We need the freezing barrel for a soft-serve machine: 600 a year, two in each kiosk.

Mix freezes on its inner wall, and plastic blades scrape it off at 187 rpm. The blades are set for a 96 mm bore. From the front face, where a removable head closes it, to the rear face, where a welded cap enters 3 mm, it is 310 mm long. A 25 mm feed tube is welded in on top, centred 287 mm from the front.

A coil of 9.5 mm copper tube is soldered round the outside and draws up to 1400 W through the wall over a length of about 250 mm. Coil, cap flange and front plate will be made to suit your outside diameter, but the coil must still pass a 126 mm opening.

The barrel touches food, is washed with detergent, and takes up to 40 N m from the beater.

Food, detergent and welding point to stainless steel 304. Bought honed tube already has the round, smooth bore that the blades need, so the barrel is only sawn to 310 mm and drilled. No turning is left.

The wall is a compromise. Steel this poor at conducting heat should be thin, but welding at both ends must not pull the bore out of round. I choose 3 mm, which makes the outside 102 mm. With 1400 W over π x 0.102 x 0.25 = 0.08 m², the wall costs 17,500 x 0.003 / 15 = 3.5 K, which is acceptable.

With the coil round it the barrel measures about 121 mm and passes the 126 mm opening.

The only other feature is the 25.2 mm hole for the feed tube. It lies at the top near the rear, so fresh mix travels almost the whole length past the cold wall before it is drawn. A 25 mm hole would leave the 25 mm tube no clearance. The extra 0.2 mm lets the tube go in for welding.

CAD program (build123d, mm):

```python
"""Cylinder. Its axis is z: the front face lies at z = -75, the rear face at z = 235, and -y is the top."""

from build123d import *

BARREL_OD = 102
BARREL_ID = 96
HEAD_Y = -75
BARREL_END = 235
FEED_Y = 212
FEED_D = 25
LOW = (Align.CENTER, Align.CENTER, Align.MIN)


def facing_front(y):
    """The plane at y: its x and y are X and Z, its normal is -Y."""
    return Plane.XZ.offset(-y)


def bosses(plane, points, d, height, mode=Mode.ADD):
    """Feature: round bosses that rise from plane."""
    with Locations(plane), Locations(*points):
        Cylinder(d / 2, height, align=LOW, mode=mode)


def holes(plane, points, d, depth):
    """Feature: holes that sink into plane."""
    bosses(plane.offset(-depth), points, d, depth, Mode.SUBTRACT)


def round_tube(d, wall, length):
    with BuildPart() as tube:
        with BuildSketch():
            Circle(d / 2)
            Circle(d / 2 - wall, mode=Mode.SUBTRACT)
        extrude(amount=length)
    return tube.part


with BuildPart() as barrel:
    with Locations((0, 0, HEAD_Y)):
        add(round_tube(BARREL_OD, (BARREL_OD - BARREL_ID) / 2, BARREL_END - HEAD_Y))
    holes(facing_front(-BARREL_OD / 2), [(0, FEED_Y)], FEED_D + 0.2, 10)  # clearance for the feed tube

result = barrel.part
```
